Three spacers stand between the magnet and the end plate of a small holding brake, and set how far its armature can move.
- Between magnet and end plate lie the armature, 2.8 mm thick, and a friction disc, 2.5 mm. With both pressed together, 0.15 mm must stay free.
- An M2.5 steel screw passes through each spacer and clamps it with about 1 kN.
- Spacer axes: 19.5 mm from the shaft's axis. The disc turns inside them, with its rim at 16.7 mm; the armature's edge is at 22 mm.
- The armature slides along the spacers, in notches cut to suit them, and passes on 0.46 N m.
- The spacers stand on the magnet's outer pole, and must not lead its flux past the armature into the steel end plate.
- 60,000 a year.

Length is what matters here: 2.8 + 2.5 + 0.15 = 5.45 mm. An error in it goes straight into a gap of 0.15 mm, so both ends are ground after turning and parting from bar.

Plain steel would add to the path that the screw already gives the flux from the pole to the end plate. Stainless 303 is practically non-magnetic and turns well.

The outside is 4.5 mm. That leaves 0.55 mm to the turning disc and keeps the post inside the armature's edge. The bore of 2.7 mm clears the screw. The wall between them has a section of 10.2 mm², so 1 kN of clamping gives 98 MPa.

The armature's torque is 0.46 / 0.0195 / 3 = 8 N on each post. A plain cylinder is enough, and it can go in either way up.

The model, in build123d:

```python
"""Brake post."""

from build123d import *

AIR_GAP = 0.15
ARMATURE_T = 2.8
DISC_T = 2.5
POST_D = 4.5
POST_BORE = 2.7
POST_L = AIR_GAP + ARMATURE_T + DISC_T
CUT = Mode.SUBTRACT


def ring_sketch(outer, inner):
    with BuildSketch(mode=Mode.PRIVATE) as sketch:
        Circle(outer / 2)
        Circle(inner / 2, mode=CUT)
    return sketch.sketch


outer = POST_D
inner = POST_BORE
length = POST_L

with BuildPart() as part:
    extrude(ring_sketch(outer, inner), length)

result = part.part
```
